- A brake coil sits about 20 mm in front of a motor's magnetic angle chip. This part keeps the brake's stray field off the chip.
- It also backs a wave washer, 31.6 mm outside and 26.4 mm inside, that pushes on the rear bearing with 50 N.
- Datum: the housing's boss face, on the shaft's axis.
- Housing: six posts at radius 22 mm, 60° apart from 0°. Those at 60°, 180° and 300° have M3 threads. The others receive a board carrier's pilots, 3.9 mm across, which must pass through.
- Encoder board: 50 mm across; its chip side is 5.5 mm behind the datum and the chip's face 4.4 mm.
- A magnet holder, 11.5 mm over its corners, turns on the axis through this part.
- The plastic cap around it is at least 62.6 mm wide inside.
- Up to 100 °C; 10,000 a year.

Stray field is led round the chip by soft iron, so the part is a cup of 0.8 mm DC01, drawn in one go, trimmed, pierced and zinc-plated.

The cup is 54 mm inside, 2 mm clear of the board all round, and 55.6 mm outside. At 6 mm high, its rim passes the board's chip side by 0.5 mm, so the chip lies wholly within it. The inner corner radius is 2 mm, which suits the draw and still leaves flat metal under the M3 screw heads.

The centre hole is a compromise. At 16 mm it clears the turning holder by 2.2 mm, yet leaves steel well inside the wave washer's 26.4 mm, so the washer has a full seat.

Three 3.4 mm holes take the M3 screws. Three of 4.4 mm let the carrier's pilots through without touching, so the housing centres the board, not the sheet metal.

The part in CadQuery (millimetres):

```python
"""Encoder shield. It also closes the rear bearing's seat, and carries the wave washer."""

import math
import cadquery as cq

POST_AT = 22
POST_PILOT = (4, 1.2)
SHIELD_T, SHIELD_D, SHIELD_H, SHIELD_R, SHIELD_HOLE = 0.8, 54, 6, 2, 16
SHIELD_POST_HOLE = POST_PILOT[0] + 0.4
CLEAR = {2: 2.2, 3: 3.4}


def polar(r, degrees):
    return r * math.cos(math.radians(degrees)), r * math.sin(math.radians(degrees))


POSTS, SHIELD_POSTS = ([polar(POST_AT, first + 120 * k) for k in range(3)] for first in (0, 60))


def shield_form(grow, height):
    """The cup's inside, or with grow its outside; it opens toward +z."""
    return (
        cq.Workplane("XY", origin=(0, 0, SHIELD_T - grow))
        .circle(SHIELD_D / 2 + grow)
        .extrude(height - SHIELD_T + grow)
        .faces("<Z")
        .edges()
        .fillet(SHIELD_R + grow)
    )


shield = (
    shield_form(SHIELD_T, SHIELD_H)
    .cut(shield_form(0, SHIELD_H))
    .pushPoints([(0, 0)])
    .circle(SHIELD_HOLE / 2)
    .pushPoints(POSTS)
    .circle(SHIELD_POST_HOLE / 2)
    .pushPoints(SHIELD_POSTS)
    .circle(CLEAR[3] / 2)
    .cutBlind(SHIELD_T)
)

result = shield
```
